Loose needles, 2 mm thick, run between a hardened pin of 13.97 mm and a roller 10 mm wide, with 18 mm bore and 26 mm outside diameter. Something must keep needles and roller from sliding off the pin's end. The pin stands 10.4 mm out of the fork beside the roller and has a 5 mm hole along its axis. The housing's wall is 1.2 mm beyond the pin's end and moves past at up to 80 mm/s; the roller's rim must stay free to touch its track. Side forces are slight, only those of a roller that wanders. The place is greased and closed for the life of the clamp, and each clamp has two such ends, 3,000 a year.

Only 1.2 mm is free beyond the pin, too little for a screw head or a ring in a groove. A flat cap with a stem does it: the head is 1 mm thick and leaves 0.2 mm to the wall.

At 22 mm diameter the head covers the needles and laps 2 mm over the roller's face on every side, yet stays 2 mm inside the rim, clear of the track. It seats on the pin's end, so the roller has 0.4 mm of side play by the pin's length alone and needs no adjustment.

The stem is 5.03 mm, pressed 6 mm deep into the 5 mm hole, which is ample for such small forces. I turn it from brass C360 bar. Brass cuts fast, gives way to the hardened hole when pressed, and does not score a roller that rubs on it. Chamfers of 0.3 mm lead the stem in.

The part in CadQuery (millimetres):

```python
"""Roller cap. Its head lies on the pin's end at Z = 0."""

import cadquery as cq

RING_EDGE = 0.3
KEEPER_D = 22
KEEPER_T = 1
KEEPER_STEM_D = 5.03
KEEPER_STEM_L = 6

cap = (
    cq.Workplane("XY")
    .circle(KEEPER_D / 2)
    .extrude(KEEPER_T)
    .union(cq.Workplane("XY").circle(KEEPER_STEM_D / 2).extrude(-KEEPER_STEM_L))
    .faces("<Z or >Z")
    .edges()
    .chamfer(RING_EDGE)
)

result = cap
```
